This piece, 8,000 a year, carries a servo motor on a machine plate by a 55 mm square flange with a 40 j6 spigot 2.5 mm high and four M5 screws with 10 mm washers on a 63 mm circle, driven from behind. Seen from behind and counted from the mounting face, it holds a 28 x 8 mm bearing at 7 to 15 mm, which must slide and has a spring and shim, 1.9 mm together, ahead of it; at 26 mm it meets a 55 mm square housing with a 50 mm socket 4.3 mm deep, a 2.5 mm dowel standing out 3 mm at (14, 24), and four M3 bolts at (±24.2, 14) and (±14, −24.2) whose tips reach 20 mm. The bearing loads it with 176 N radially at about 100 °C, a 12 mm shaft passes through, winding ends 45.8 mm across start at 26.8 mm, and the joint must keep out dust and splashes.

The bearing must run true to the housing, and the flange must leave room for washers. Die-cast A380 gives flange, neck and bearing hub in one piece with little to machine.

The register for the socket and the bearing seat are cut together, so they share one axis; the spigot is then turned on that register. The seat is 28.01 mm, so the bearing slides, and starts at 5.1 mm to hold spring and shim. A lip of 23 mm bore backs the shim. The hub round the seat is 3 mm thick.

The neck's corner flutes leave about 5.2 mm from hole centre to wall at the flange's back, just enough for a 10 mm washer. Threads 7.5 mm deep take the bolts' 6 mm. An O-ring groove 0.8 mm deep in the register squeezes a 1 mm cord by a fifth. The flange is 9 mm thick and parted 2.5 mm from its face.

The part in FreeCAD (millimetres):

```python
"""Front shield."""

import math

import FreeCAD as App
import Part
from FreeCAD import Vector

FRAME = 55
HOUSING_Y = 26
EDGE_R = 1
STOCK, DRAFT, CORE_DRAFT = 0.5, 1, 1.8  # machining stock and draft of the die castings
LEAD_IN = 0.4
TIE_R, TIE_ANGLE = 28, 150  # upper left tie bolt, seen from behind
TAP_DRILL = {2.5: 2.05, 3: 2.5, 4: 3.3, 5: 4.2}
PITCH = {2.5: 0.45, 3: 0.5, 4: 0.7, 5: 0.8}
HOUSING_REGISTER = 50
ROOM_D = 46.4
REGISTER_L, REGISTER_PLAY = 4, 0.03
DOWEL_OUT = 3
DOWEL_SLIP = 2.6
DOWEL_SPARE = 0.8
HOUSING_DOWEL = (14, 24)
GROOVE_W = 1.6
GROOVE_DEPTH = 0.8
GROOVE_LAND = 1.2
FLANGE_T, FLANGE_CORNER, FLANGE_PARTING, FLANGE_DRAFT = 9, 2.8, 2.5, 6
FLANGE_EDGE_R = 0.8
NECK_FLUTE, NECK_FLUTE_R = 17.2, 5.1  # round about the flange holes: room for an M5 head on its ISO 7089 washer
SPIGOT_D, SPIGOT_H = 40, 2.5
FLANGE_PCD, FLANGE_HOLE = 63, 5.8
RECESS_D, RECESS_Y, LIP_D, LIP_Y = 30, 1, 23, 4
DIMPLE_D, DIMPLE_DEPTH, DIMPLE_AT = 2, 1.5, (11, 2)  # in the left side, seen from behind: distance from the mounting face, height above the axis
FRONT_BEARING, FRONT_BEARING_Y = (12, 17.1, 28, 8), 7  # 6001: bore, inner ring, outside, width
WAVE_H = 1.4
SHIM = (20, 28, 0.5)  # DIN 988, between the wave washer and the aluminium
FRONT_HUB_D, FRONT_HUB_Y, FRONT_WEB_Y = 34, 16, 3.5
TIE_THREAD = 7.5
SEAT_PLAY = 0.01


def lean(length, degrees):
    return length * math.tan(math.radians(degrees))


def polar(r, degrees):
    return r * math.cos(math.radians(degrees)), r * math.sin(math.radians(degrees))


def four(point):
    """The point and its three quarter turns; a third value is carried along."""
    x, y, *rest = point
    return [(x, y, *rest), (-y, x, *rest), (-x, -y, *rest), (y, -x, *rest)]


def two_pairs(point):
    """The point and its first quarter turn, each with its mirror image."""
    return [(side * x, y) for x, y in four(point)[:2] for side in (1, -1)]


def directions(corners, k):
    """Corner k, and the unit vectors of the sides that lead to it and away from it."""
    before, corner, after = [Vector(c[0], c[1], 0) for c in (corners[k - 1], corners[k], corners[(k + 1) % len(corners)])]
    return corner, (corner - before).normalize(), (after - corner).normalize()


def outline(corners, z=0):
    """The edges of a level outline through corners (x, y) or (x, y, radius)."""
    up, bends = Vector(0, 0, z), []
    for k, c in enumerate(corners):
        corner, arriving, leaving = directions(corners, k)
        corner = corner + up
        if len(c) > 2:
            radius = c[2]
            back = arriving * -1
            half = back.getAngle(leaving) / 2
            reach = radius / math.tan(half)
            middle = corner + (back + leaving).normalize() * (radius / math.sin(half) - radius)
            bends.append((corner + back * reach, middle, corner + leaving * reach))
        else:
            bends.append((corner,))
    edges = []
    for bend, following in zip(bends, [*bends[1:], bends[0]]):
        if len(bend) == 3:
            edges.append(Part.Arc(*bend).toShape())
        edges.append(Part.makeLine(bend[-1], following[0]))
    return edges


def section(corners):
    """Half the section of a round feature, as (r, z)."""
    face = Part.Face(Part.Wire(outline(corners)))
    face.rotate(Vector(0, 0, 0), Vector(1, 0, 0), 90)
    return face


def turned(face):
    return face.revolve(Vector(0, 0, 0), Vector(0, 0, 1), 360)


def inset(corners, distance):
    """Counterclockwise rounded corners, moved inwards; the roundings keep their centres."""
    moved = []
    for k, c in enumerate(corners):
        corner, arriving, leaving = directions(corners, k)
        n1, n2 = Vector(-arriving.y, arriving.x, 0), Vector(-leaving.y, leaving.x, 0)
        p = corner + (n1 + n2) * (distance / (1 + n1.dot(n2)))
        moved.append((p.x, p.y, c[2] - math.copysign(distance, arriving.cross(leaving).z)))
    return moved


def drafted(corners, z, length, degrees):
    """A rounded outline at level z, drawn along +z (or -z, if the length is negative) so that it narrows by the draft."""
    foot = outline(corners, z)
    end = outline(inset(corners, lean(abs(length), degrees)), z + length)
    faces = [Part.Face(Part.Wire(foot)), Part.Face(Part.Wire(end))]
    for a, b in zip(foot, end):
        a0, a1 = [v.Point for v in a.Vertexes]
        b0, b1 = [v.Point for v in b.Vertexes]
        if isinstance(a.Curve, Part.Circle):
            angle = math.degrees(a.LastParameter - a.FirstParameter)
            faces.append(Part.makeLine(a0, b0).revolve(a.Curve.Center, a.Curve.Axis, angle))
        else:
            faces.append(Part.Face(Part.makePolygon([a0, a1, b1, b0, a0])))
    return Part.makeSolid(Part.makeShell(faces))


def quarters(corners):
    return [four(c)[k] for k in range(4) for c in corners]


def fluted(flute, radius):
    """The frame's square, with a flute in each corner."""
    return quarters([(FRAME / 2, flute, EDGE_R), (flute, flute, radius), (flute, FRAME / 2, EDGE_R)])


def tapped(d, depth):
    """Section of a blind tapped hole that runs down from z = 0: thread, run-out and drill point."""
    core, floor = TAP_DRILL[d] / 2, depth + 2 * PITCH[d]
    return section([(0, 0), (d / 2, 0), (d / 2, -depth), (core, -depth), (core, -floor), (0, -floor - lean(core, 20))])


def tapped_hole(d, depth):
    return turned(tapped(d, depth))


DOWEL_SOCKET_DEPTH = DOWEL_OUT + DOWEL_SPARE


def dowel_socket():
    """The drilled hole that a dowel enters; it runs down from z = 0."""
    r = DOWEL_SLIP / 2
    return turned(section([(0, 0), (r + 0.3, 0), (r, -0.3), (r, -DOWEL_SOCKET_DEPTH), (0, -DOWEL_SOCKET_DEPTH - lean(r, 20))]))


def register(d, root, way):
    """Profile of a register from its tip to its root; way is the direction in which it stands."""
    r, tip = (d - REGISTER_PLAY) / 2, root + way * REGISTER_L
    return [(r - LEAD_IN, tip), (r, tip - way * LEAD_IN), (r, root)]


def ring_groove(d, root, way):
    near, far = root + way * GROOVE_LAND, root + way * (GROOVE_LAND + GROOVE_W)
    return [(d / 2 - GROOVE_DEPTH, near), (d / 2, near), (d / 2, far), (d / 2 - GROOVE_DEPTH, far)]


def outside_of(path, beyond):
    """What a turning tool takes off: all outside the path, up to the level beyond."""
    return section([(0, beyond), (0, path[0][1]), *path, (FRAME, path[-1][1]), (FRAME, beyond)])


def inside_of(path):
    """What a boring bar takes off, or a core forms."""
    return section([(0, path[0][1]), *path, (0, path[-1][1])])


HALF = FRAME / 2
NECK = fluted(NECK_FLUTE, NECK_FLUTE_R)
FLANGE = quarters([(HALF, HALF - FLANGE_CORNER, 2), (HALF - FLANGE_CORNER, HALF, 2)])
TIE_AT = polar(TIE_R, TIE_ANGLE)
TIES = two_pairs(TIE_AT)
FLANGE_HOLES = four(polar(FLANGE_PCD / 2, 45))
FRONT_SEAT_R, FRONT_SEAT_Y = (FRONT_BEARING[2] + SEAT_PLAY) / 2, FRONT_BEARING_Y - WAVE_H - SHIM[2]
FRONT_TIP = HOUSING_Y + REGISTER_L
SPIGOT_PATH = [(SPIGOT_D / 2 - LEAD_IN, -SPIGOT_H), (SPIGOT_D / 2, LEAD_IN - SPIGOT_H), (SPIGOT_D / 2, 0)]
RECESS_PATH = [(RECESS_D / 2 + 2 * LEAD_IN, -SPIGOT_H), (RECESS_D / 2, 2 * LEAD_IN - SPIGOT_H), (RECESS_D / 2, RECESS_Y), (LIP_D / 2, LIP_Y), (LIP_D / 2, FRONT_SEAT_Y + 2 * STOCK)]
FRONT_SEAT_PATH = [(FRONT_SEAT_R + 2 * LEAD_IN, FRONT_HUB_Y + LEAD_IN), (FRONT_SEAT_R, FRONT_HUB_Y - LEAD_IN), (FRONT_SEAT_R, FRONT_SEAT_Y), (LIP_D / 2 - 2 * STOCK, FRONT_SEAT_Y)]
FRONT_SHUT = FRONT_SEAT_Y + STOCK
FRONT_ROOM_CORE = [
    (FRONT_SEAT_R - 0.8, FRONT_SHUT, 0.8), (FRONT_SEAT_R - 0.25, FRONT_HUB_Y), (FRONT_HUB_D / 2, FRONT_HUB_Y, 0.8),
    (FRONT_HUB_D / 2 + 0.6, FRONT_WEB_Y, 1), (ROOM_D / 2 - lean(FRONT_TIP - FRONT_WEB_Y, CORE_DRAFT), FRONT_WEB_Y, 1), (ROOM_D / 2, FRONT_TIP + STOCK)]


def front_shield_casting():
    casting = drafted(FLANGE, FLANGE_PARTING, -FLANGE_PARTING - STOCK, FLANGE_DRAFT)
    casting = casting.fuse(drafted(FLANGE, FLANGE_PARTING, FLANGE_T - FLANGE_PARTING, DRAFT)).removeSplitter()
    rim = [e for e in casting.Edges if e.CenterOfMass.z > FLANGE_T - 0.01]
    casting = casting.makeFillet(FLANGE_EDGE_R, rim)
    casting = casting.fuse(drafted(NECK, FLANGE_PARTING, FRONT_TIP + STOCK - FLANGE_PARTING, DRAFT)).removeSplitter()
    spigot = Part.makeCylinder(SPIGOT_D / 2 + STOCK, SPIGOT_H + STOCK + 1, Vector(0, 0, -SPIGOT_H - STOCK))
    casting = casting.fuse(spigot).removeSplitter()
    return casting.cut(turned(inside_of(FRONT_ROOM_CORE)))  # bearing hub and room for the coil ends


shield = front_shield_casting()
shield = shield.cut(turned(outside_of(SPIGOT_PATH, -SPIGOT_H - 1)))
shield = shield.cut(turned(inside_of(RECESS_PATH)))
shield = shield.cut(turned(outside_of(register(HOUSING_REGISTER, HOUSING_Y, 1), FRONT_TIP + 1)))
shield = shield.cut(turned(section(ring_groove(HOUSING_REGISTER, HOUSING_Y, 1))))
shield = shield.cut(turned(inside_of(FRONT_SEAT_PATH)))  # seat 28 H7, in which the bearing slides
for x, y in FLANGE_HOLES:
    shield = shield.cut(Part.makeCylinder(FLANGE_HOLE / 2, FLANGE_T, Vector(x, y, 0)))
for x, y in TIES:
    shield = shield.cut(tapped_hole(3, TIE_THREAD).translated(Vector(x, y, HOUSING_Y)))
shield = shield.cut(dowel_socket().translated(Vector(*HOUSING_DOWEL, HOUSING_Y)))
shield = shield.cut(Part.makeCylinder(DIMPLE_D / 2, DIMPLE_DEPTH, Vector(-HALF, DIMPLE_AT[1], DIMPLE_AT[0]), Vector(1, 0, 0)))

result = shield
Part.show(result)
```
